The steel band that holds a row of battery cells together is bent from strip, and its two ends meet edge to edge. We need the piece that joins them into a loop.

The strip is stainless steel 304, 1 x 20 mm. Its ends meet at the middle of an end plate's outer face, where the band runs straight for 131 mm between the bends. Outside the band there is 10 mm of free room. The joint is made on the bench, before the loop goes over the row.

The band carries 0.65 kN when fitted. Swelling cells can raise that, and the strip itself yields at 4.2 kN. The joint must not be the weaker part. It can't be reached once the module is closed, so it has to last for the module's life. Output is 400,000 joints a year.

The joint should be as strong as the strip, so the splice has the same section and the same steel: 1 x 20 mm x 210 MPa = 4.2 kN. It is lap welded over both ends. A butt weld would put the whole pull through one seam 20 mm long and 1 mm thick.

At 50 mm long, it covers 25 mm of each end, which leaves room for more than one line of weld. The welds must be proved by a pull test. The splice stays well within the 131 mm straight, so it is a flat piece and needs no bending to match the corners.

It adds only 1 mm outside the band, where 10 mm is free.

Using 304 on 304 avoids a weld between different metals. The piece is blanked from strip with 2 mm corners, then tumbled to take off the burrs.

The part in CadQuery (millimetres):

```python
"""Band splice."""

import cadquery as cq

band_t = 1
band_w = 20

result = (
    cq.Workplane("XY")
    .rect(band_w, 50)
    .extrude(band_t)
    .edges("|Z")
    .fillet(2)
)
```
